When a drone's arm is folded down, its round collar comes to rest against this buffer, which must also catch the arm if someone lets it drop. The buffer sits on an upright metal face 26 mm wide and 17 mm high. The collar is 46 mm in diameter and leans 8.5°, its lower end further from the face. At mid-height its near side should stop 12 mm from the face. A dropped arm brings 4.8 J and pushes with an estimated 2.3 kN. The buffer lives outdoors between −20 and 50 °C, and 360 are needed a year.

A flat pad would meet a round collar along a line and be cut by it. I shape the rubber as a saddle, so that the blow spreads over most of its 16 × 26 mm face: 2,300 N / 416 mm² = 5.5 MPa.

The saddle's radius is 23.5 mm, half a millimetre more than the collar's, so the collar finds its place without wedging. Its axis leans by the same 8.5°. The rubber is 12 mm thick at the middle, about 11 at the top and 13 at the bottom. The sides rise some 4 mm higher and centre the arm.

Chloroprene of 75 Shore A suits weather and repeated knocks. One simple mould forms the leaning hollow, which would be awkward to cut from sheet. The flat back is bonded to the metal, as a screw head would stand in the collar's way.

The model, in OpenSCAD:

```openscad
// Fold buffer. A saddle that the folded arm's collar lies in over its whole face
//
// It is drawn lying on its back: the metal face is z = 0, and x runs down that face from its mid-height.

$fn = 192;

BELLY_Z = 570;
DIHEDRAL = 8.5;
APEX_Z = 575.5;
BLOCK_S = 158;
SPIGOT_L = 26;
HINGE_BACK = 10;
HINGE_DROP = 12.3;
FOLD_STOP_R = 156;
FOLD_POST = [7, 26];
// a dropped arm (4.8 J) swings 8 degrees into it, with 2.3 kN
BUFFER_H = 16;
BUFFER_DROP = 13.5;
BUFFER_PLAY = 0.5;
KNUCKLE_S = BLOCK_S + SPIGOT_L;
COLLAR_D = 46;

// How far from the hub's axis the arms' station s lies at height z.
function arm_radius(s, z) = (s - (z - APEX_Z) * sin(DIHEDRAL)) / cos(DIHEDRAL);

FOLDED_S = KNUCKLE_S - HINGE_BACK + HINGE_DROP - COLLAR_D / 2;  // the side of a folded arm's collar
BUFFER_T = arm_radius(FOLDED_S, BELLY_Z - BUFFER_DROP) - FOLD_STOP_R;

r = COLLAR_D / 2 + BUFFER_PLAY;

module buffer() {
    difference() {
        translate([-BUFFER_H / 2, -FOLD_POST[1] / 2, 0])
            cube([BUFFER_H, FOLD_POST[1], 2 * BUFFER_T]);
        translate([0, 0, BUFFER_T + r / cos(DIHEDRAL)])
            rotate([0, 90 - DIHEDRAL, 0])
                cylinder(r = r, h = 2 * BUFFER_H, center = true);
    }
}

buffer();
```
